Inside each drum of a trench roller, a plate carries the hydraulic wheel motor that holds up one end of that drum. Take the drum's axis and the motor's flange face as datum. The motor has a pilot of 125 mm, a 140 mm square flange 18 thick and four M12 x 35 screws on a 160 circle at 45 degrees, put in from the flange's side; its body passes outward through the plate. Welded to the outer side are a bridge 124 wide with its top 145 above the axis, two gussets under it, and two cheeks 70 to 80 either side of the axis, from 42 below to 46 above. The drum's bore, radius 165, turns round it all. The load is 10 kN, about 85 mm inboard of the flange, with 500 N m of brake torque. Yearly need: 400.

Motor and drum must run in line, so the face and bore that locate the motor are machined after welding. I cut the blank from 20 mm S355 plate and face 1 mm off, leaving 19. The screws reach 17 into it, about 1.4 times their diameter.

The lower part is a round of radius 98. That leaves 12 mm of metal outside the screw holes and takes in the cheeks' lower corners, at radius 90, with room for their welds. From there the outline narrows in straight lines to a top 124 wide, the bridge's own width. Its upper corners are rounded 4 and lie at radius 156.5, so they clear the turning shell by 8.5.

The bore is 125 for the pilot, and the four holes are tapped M12.

The part in FreeCAD (millimetres):

```python
"""Motor hanger. z = 0 on the motor's flange."""

import FreeCAD as App
import Part
from FreeCAD import Vector
from math import acos, atan2, cos, hypot, radians, sin

MOTOR_PILOT = 125
MOTOR_PCD = 160
HANGER_T = 20
HANGER_TOP = 145
MOTOR_HANGER_R = 98
HANGER_SKIM = 1
BRIDGE_HALF = 62


def ring(count, pcd, start=0):
    return [Vector(pcd / 2 * cos(radians(start + 360 * k / count)), pcd / 2 * sin(radians(start + 360 * k / count)), 0) for k in range(count)]


def wrap(*wheels):
    """The closed line round circles (x, y, radius), taken anticlockwise; one with a negative radius lies outside it."""
    rim = lambda w, a: Vector(w[0] + w[2] * cos(a), w[1] + w[2] * sin(a), 0)
    pairs = list(zip(wheels, wheels[1:] + wheels[:1]))
    normals = [atan2(b[1] - a[1], b[0] - a[0]) - acos((a[2] - b[2]) / hypot(b[0] - a[0], b[1] - a[1])) for a, b in pairs]
    edges = []
    for (a, b), leave, turn in zip(pairs, normals, normals[1:] + normals[:1]):
        middle = leave + (turn - leave) % radians(360 if b[2] > 0 else -360) / 2
        edges += [
            Part.LineSegment(rim(a, leave), rim(b, leave)).toShape(),
            Part.Arc(rim(b, leave), rim(b, middle), rim(b, turn)).toShape(),
        ]
    return Part.Wire(edges)


thickness = HANGER_T - HANGER_SKIM
corner = (BRIDGE_HALF - 4, HANGER_TOP - 4, 4)
profile = Part.Face(wrap((0, 0, MOTOR_HANGER_R), corner, (-corner[0], *corner[1:])))
hanger = profile.extrude(Vector(0, 0, thickness))

holes = [Part.makeCylinder(MOTOR_PILOT / 2, thickness + 2, Vector(0, 0, -1))]
for point in ring(4, MOTOR_PCD, 45):
    holes.append(Part.makeCylinder(12 / 2, thickness + 2, point + Vector(0, 0, -1)))

result = hanger.cut(holes)
Part.show(result)
```
